On its left side the patrol robot has a hatch to the battery and the electronics, with a small window for a look inside. Sixty a year.

Take x from the hatch's middle, y from the robot's middle, z from the ground. A rubber edging surrounds the hatch: 172 wide inside, up to z 442, with 17 mm corners. Its sponge lip is squeezed correctly when the hatch's inner face rests at y 382.

The hatch folds down to the ground on two shoulder screws, 8 mm thick and 5 long, that stand outwards on faces at x ±81, at y 353, z 157. Open, its plate must lie below z 140, where the battery slides out. Two bought cam locks hold it shut. Their barrels are 19 mm with flats at 16, their cams reach 42 mm, and they catch behind the edging from x ±86 outwards, at z 387. The window's body is 67.6 x 29.6, with corners of 3, and goes into an opening with 0.2 mm of air each side. Plugs behind the hatch stand up to z 388.

The edging sets the outline: 170 wide, with 1 mm of air each side, top edge at z 441 and corners of 16. The lower edge is at z 145, so the open plate stays below z 137.

I make it from one piece of 3 mm 5052, laser-cut and powder-coated. Instead of separate hinges, two ears 30 high are folded inwards at the foot. They stand at x 82 to 85, so they fit the 5 mm shoulders with a little play, and their 8.3 holes turn on them. A relief 3 mm high above each ear lets it fold without tearing the sheet.

The locks sit at x ±54. Their cams then reach to x 96, which is 10 mm of grip behind the edging. The holes are double-D shaped, so a barrel can't turn with its knob.

The window's opening is centred at z 412, between the locks and above the plugs, so one looks over them into the bay.

The model, in CadQuery:

```python
"""Window hatch."""

import cadquery as cq

HATCH_W, HATCH_LOW, HATCH_TOP, HATCH_Y, HATCH_T = 170, 145, 441, 385, 3
HATCH_PIVOT_Y = 353
HATCH_PIVOT_Z = 157
HATCH_LOCK_X, HATCH_LOCK_Z = 54, 387
HATCH_WINDOW, HATCH_WINDOW_Z = (68, 30), 412  # in the left hatch only
LOCK_D = 19
LOCK_FLATS = 16


def double_d(grow):
    """The section of a 19 mm cam lock's barrel: its flats keep it from turning."""
    return cq.Sketch().circle((LOCK_D + grow) / 2).rect(2 * LOCK_D, LOCK_FLATS + grow, mode="i")


def make_hatch():
    """Built as it stands on the left; it swings down on two ears."""
    half, ear = HATCH_W / 2, HATCH_PIVOT_Y - 10
    front = cq.Workplane("XZ", origin=(0, HATCH_Y, 0))

    plate = (
        front.moveTo(0, (HATCH_LOW + HATCH_TOP) / 2)
        .rect(HATCH_W, HATCH_TOP - HATCH_LOW)
        .extrude(HATCH_T)
        .edges("|Y")
        .edges(">Z")
        .fillet(16)
    )
    notches = (
        front.pushPoints([(side * (half - HATCH_T), HATCH_LOW + 33 / 2) for side in (-1, 1)])
        .rect(2 * HATCH_T, 33)
        .extrude(HATCH_T)
    )
    ears = (
        cq.Workplane("XY", origin=(0, 0, HATCH_LOW))
        .polyline([
            (half, ear),
            (half, HATCH_Y),
            (-half, HATCH_Y),
            (-half, ear),
            (-half + HATCH_T, ear),
            (-half + HATCH_T, HATCH_Y - HATCH_T),
            (half - HATCH_T, HATCH_Y - HATCH_T),
            (half - HATCH_T, ear),
        ])
        .close()
        .extrude(30)
        .edges("|Z")
        .edges(">>Y[-2]")
        .fillet(HATCH_T)
        .edges("|Z")
        .edges(">Y")
        .fillet(2 * HATCH_T)
    )
    pivot = (
        cq.Workplane("YZ", origin=(-half, HATCH_PIVOT_Y, HATCH_PIVOT_Z))
        .circle(8.3 / 2)
        .extrude(HATCH_W)
    )
    locks = (
        front.pushPoints([(-HATCH_LOCK_X, HATCH_LOCK_Z), (HATCH_LOCK_X, HATCH_LOCK_Z)])
        .placeSketch(double_d(0.2))
        .extrude(HATCH_T)
    )
    return plate.cut(notches).union(ears).cut(pivot).cut(locks)


def make_window_hatch():
    window = (
        cq.Workplane("XZ", origin=(0, HATCH_Y, HATCH_WINDOW_Z))
        .placeSketch(cq.Sketch().rect(*HATCH_WINDOW).vertices().fillet(3).reset())
        .extrude(6, both=True)
    )
    return make_hatch().cut(window)


result = make_window_hatch()
```
